We need the first gear on a small brushed motor, which drives one foot of a toy robot. All distances run outward from the motor's front face.

The shaft is 2 mm in diameter, knurled, and ends at 9 mm. The motor's own boss is 6.1 mm wide and ends at 1.6 mm. The mating wheel has 32 teeth, module 0.5, 20 degree pressure angle and a profile shift of -0.3. It sits 12 mm off the shaft's axis, with its teeth from 3.0 to 5.4 mm, and must turn at half the motor's speed. It can float 0.1 mm along its shaft either way.

The housing leaves a room 10 mm in diameter to 5.9 mm, and beyond that a hole 5.2 mm in diameter.

The motor turns at 9,000 rpm and stalls at 2.6 mN m. The gear must not creep along the shaft or slip on it. It runs greased, indoors. 400,000 a year.

Half speed against 32 teeth means 16. The wheel is shifted by -0.3, so I shift this gear by +0.3; that keeps the 12 mm centre distance and avoids the undercut that 16 plain teeth would have. Stall puts only 0.65 N on a tooth (2.6 mN m over 4 mm), so moulded acetal is strong enough, and it runs quietly on greased teeth.

The grip on the shaft matters more. The teeth are 2.6 mm wide, too short a seat alone, so a 4.4 mm hub continues outward into the housing's hole. Together they give a bore 6.2 mm deep. At 1.96 mm it presses onto the knurled shaft.

The bore is blind. Its 0.8 mm floor stops on the shaft's end, which sets the teeth from 2.8 to 5.4 mm without a gauge. They are 0.2 mm wider than the wheel's, on the side toward the motor.

The part in build123d (millimetres):

```python
"""Motor pinion. Its hub lies below z = 0, and the floor of its bore stops on the motor's shaft.

z = 0 is the outer end of the teeth, 5.4 mm out from the motor's front face, and +z points back toward the motor.
"""

import math
from build123d import *

LEAD = 0.3  # the chamfer on bores and pins
PIN_DRAFT = 0.8  # on bosses, ribs and cores
AXLE_D = 2
MODULE, SHIFT, BACKLASH = 0.5, 0.3, 0.06
MOTOR_TEETH = 16
GEAR_W = 2.4
GEAR_STEP = 2.7
PRESS = 0.04
CASE_X = 3.8
MOTOR_FACE_X = 9.2
PINION_HUB_D = 4.4
PINION_FLOOR = 0.8
MOTOR_SHAFT_L = 9


def post(x, y, d, z0, z1, draft=0.0):
    """A round post of diameter d at z0, narrower by its draft at z1."""
    plane = Plane((x, y, z0), x_dir=(0.6, 0.8, 0), z_dir=(0, 0, z1 - z0))
    if draft:
        return Solid.make_cone(d / 2, d / 2 - abs(z1 - z0) * math.tan(math.radians(draft)), abs(z1 - z0), plane)
    return Solid.make_cylinder(d / 2, abs(z1 - z0), plane)


def bore(x, y, d, z0, z1, draft=0.0):
    """A hole from its chamfered mouth at z0 to z1, where its diameter is d."""
    way, mouth = math.copysign(1, z1 - z0), d + 2 * abs(z1 - z0) * math.tan(math.radians(draft))
    return post(x, y, d, z1, z0, -draft) + post(x, y, mouth + 2 * LEAD + 0.2, z0 - way * 0.1, z0 + way * (LEAD + 0.1), 45)


def wheel_face(stage):
    """The outer face of a stage's wheel, above the housing's parting face, which lies 5.4 mm behind the motor's front face. Stage 0 is the mating wheel."""
    return GEAR_STEP * (4 - stage)


def teeth_face(count, shift):
    """Involute teeth of 20 degrees, with one on +x."""
    pressure, pitch = math.radians(20), MODULE * count / 2
    base, root, tip = pitch * math.cos(pressure), pitch - (1.25 - shift) * MODULE, pitch + (1 + shift) * MODULE
    involute = lambda a: math.tan(a) - a
    half_angle = lambda r: (MODULE * (math.pi / 2 + 2 * shift * math.tan(pressure))
                            - BACKLASH) / (2 * pitch) + involute(pressure) - involute(math.acos(min(base / r, 1)))
    low = max(base, root)
    at = lambda r, way, tooth: Vector(r, 0).rotate(Axis.Z, math.degrees(2 * math.pi * tooth / count + way * half_angle(r)))
    edges = []
    for k in range(count):
        for way in (1, -1):
            edges.append(Edge.make_three_point_arc(*(at(r, way, k) for r in (low, 0.6 * low + 0.4 * tip, tip))))
            if low > root:
                edges.append(Edge.make_line(at(root, way, k), at(low, way, k)))
        edges += [Edge.make_line(at(tip, 1, k), at(tip, -1, k)), Edge.make_line(at(root, 1, k), at(root, -1, k + 1))]
    with BuildSketch() as teeth:
        make_face(edges)
    return teeth.sketch


floor = wheel_face(0) - (MOTOR_FACE_X - CASE_X + MOTOR_SHAFT_L)
with BuildPart() as pinion:
    extrude(teeth_face(MOTOR_TEETH, SHIFT), GEAR_W + 0.2, dir=(0, 0, 1))
    add(post(0, 0, PINION_HUB_D, 0, floor - PINION_FLOOR, PIN_DRAFT))
    add(bore(0, 0, AXLE_D - PRESS, GEAR_W + 0.2, floor), mode=Mode.SUBTRACT)

result = pinion.part
```
